A robot arm's foot has a bolt pattern that plain workbenches lack. This part goes between the two.

Angles and radii are from the robot's vertical axis:
- Above: a flat foot, 158 mm across, with two bosses 44 mm wide that reach 82 mm from the axis at 0° and 180°. The cable socket is on the boss at 0°. Four M8 screws at 70 mm radius, at 45°, 135°, 225° and 315°, reach 10 mm below the foot's face.
- The foot also has two 8 mm dowels, m6 (8.006 to 8.015 mm), at 70 mm radius, at 90° and 270°, standing 8 mm proud. Their spacing varies a little from foot to foot, and the robot must return to the same place after removal.
- Below: a bench with four M8 threads at 40 mm radius, at 0°, 90°, 180° and 270°. Nothing may stand above the top face there.
- Tilting moment 200 N m and the same in twist.
- Indoors, with splashes.
- 300 a year.

Two bolt patterns and a flat face on each side call for a plain disc. I turn it from 6061, 158 mm across like the foot without its bosses, which overhang by 3 mm, and 12 mm thick.

The thickness comes from the screws. It gives the foot's M8 screws their full 10 mm of thread, and it hides the bench screws' 8 mm heads in counterbores with 4 mm left underneath. Tilting about the rim, 200 N m pulls the most loaded bench screw with about 850 N. Sheared round its head, those 4 mm see about 5 MPa.

One dowel enters a hole reamed to 8.02 mm and fixes the position. The other enters a slot 8.02 mm wide and 10 mm long, pointing to the centre. It stops rotation but accepts the spread in dowel spacing. The slot is 9 mm deep, 1 mm more than the dowel needs.

Two details let the foot come off freely and return to the same place. A round hole of 8.00 mm would be up to 0.015 mm smaller than the dowel and would grip it; at 8.02 mm, like the slot, it leaves the dowel 0.005 to 0.014 mm of play. The foot also fits when turned by half a turn, and the arm would then move to the wrong side: an arrow, engraved 0.5 mm deep in the plate's edge at 0°, shows where the cable socket belongs.

The part in build123d (millimetres):

```python
"""Base plate."""

import math
from collections import namedtuple
from build123d import *

LEAD = 0.5  # lead-in chamfer
PLATE_THICK, BENCH_CIRCLE = 12, 40
FOOT_R = 79
BOLT_CIRCLE = 70
BOLT_ANGLES, BASE_DOWEL_ANGLES = (45, 135, 225, 315), (90, 270)
DOWEL_SLOT = (8.02, 10, 9)  # in the base plate, for the foot's second dowel: wide, long and deep
DOWEL_HOLE = 8.02  # for the first dowel, which is m6 and must slip out again
ARROW = ((-3, 3), (3, 3), (0, 9))  # in the edge, where the cable socket belongs: its corners, across and up
ARROW_CORNER, ARROW_DEPTH = 0.5, 0.5
PITCH = {2: 0.4, 2.5: 0.45, 3: 0.5, 4: 0.7, 6: 1, 8: 1.25}
CLEARANCE = {2: 2.4, 2.5: 2.9, 3: 3.4, 4: 4.5, 8: 9}
HEAD = {2: 3.8, 2.5: 4.5, 3: 5.5, 4: 7, 8: 13}  # ISO 4762
POINT = math.tan(math.radians(31))  # a 118 degree drill's point, over its radius
FLIP = Rot(180, 0, 0)


def spaced(count, first=0):
    return [first + k * 360 / count for k in range(count)]


def axial(r, angles, z, up=True):
    """Places on a circle, looking along +z or -z."""
    return [Rot(0, 0, a) * Pos(r, 0, z) * (Location() if up else FLIP) for a in angles]


def chamfered(points):
    """Corners (r, z), or (r, z, chamfer), as plain corners."""
    plain = []
    for k, p in enumerate(points):
        here = Vector(p[:2])
        sides = (points[k - 1], points[(k + 1) % len(points)]) if len(p) > 2 else ()
        plain += [here + (Vector(q[:2]) - here).normalized() * p[2] for q in sides] or [here]
    return [(round(p.X, 4), round(p.Y, 4)) for p in plain]


def section(points):
    """Half section of a turned piece, with its chamfers."""
    with BuildSketch(Plane.XZ, mode=Mode.PRIVATE) as sketch:
        Polygon(*chamfered(points), align=None)
    return sketch.sketch


Holes = namedtuple("Holes", "places d depth tap ream sink counter pitch", defaults=(0, False, 0, None, 0))


def tapped(places, m, length, pitch=0):
    return Holes(places, m, length + 2 * (pitch or PITCH[m]), tap=length, pitch=pitch)


def tapped_through(places, m, wall, pitch=0):
    return tapped(places, m, wall + 3 * (pitch or PITCH[m]), pitch)


def cleared(places, m, depth, counter=0):
    return Holes(places, CLEARANCE[m], depth, counter=(HEAD[m] + 0.5, counter) if counter else None)


def reamed(places, d, depth):
    return Holes(places, d, depth, ream=True)


def drill(*sets):
    """Cuts sets of holes from the part that is being built."""
    cutters = []
    for h in sets:
        core = (h.d - (h.pitch or PITCH[h.d])) / 2 if h.tap else h.d / 2
        if h.counter:
            mouth = [(h.counter[0] / 2, 0.5), (h.counter[0] / 2, -h.counter[1]), (core, -h.counter[1])]
        elif h.sink:
            mouth = [(h.sink / 2, 0.5), (h.sink / 2, 0), (core, core - h.sink / 2)]
        elif h.tap:
            mouth = [(h.d / 2, 0.5), (h.d / 2, -h.tap), (core, -h.tap)]
        else:
            mouth = [(core, 0.5)]
        cutter = Solid.revolve(section([(0, 0.5), *mouth, (core, -h.depth), (0, -h.depth - core * POINT)]).face(), 360, Axis.Z)
        cutters += [place * Rot(0, 0, 60) * cutter for place in h.places]
    add(cutters, mode=Mode.SUBTRACT)


def base_plate_outline():
    return [(0, 0), (FOOT_R, 0, LEAD), (FOOT_R, PLATE_THICK, LEAD), (0, PLATE_THICK)]


def base_plate_holes():
    through = PLATE_THICK + 1
    return (tapped_through(axial(BOLT_CIRCLE, BOLT_ANGLES, PLATE_THICK), 8, PLATE_THICK), reamed(axial(BOLT_CIRCLE, BASE_DOWEL_ANGLES[:1], PLATE_THICK), DOWEL_HOLE, through),
            cleared(axial(BENCH_CIRCLE, spaced(4), PLATE_THICK), 8, through, counter=8))


width, length, depth = DOWEL_SLOT
with BuildPart() as part:
    revolve(section(base_plate_outline()), Axis.Z)
    with BuildSketch(axial(BOLT_CIRCLE, BASE_DOWEL_ANGLES[1:], PLATE_THICK)[0]):
        SlotOverall(length, width)
    extrude(amount=-depth, mode=Mode.SUBTRACT)
    drill(*base_plate_holes())
    with BuildSketch(Plane.YZ.offset(FOOT_R - ARROW_DEPTH)):
        Polygon(*ARROW, align=None)
        fillet(vertices(), ARROW_CORNER)
    extrude(amount=ARROW_DEPTH + 1, mode=Mode.SUBTRACT)

result = part.part
```
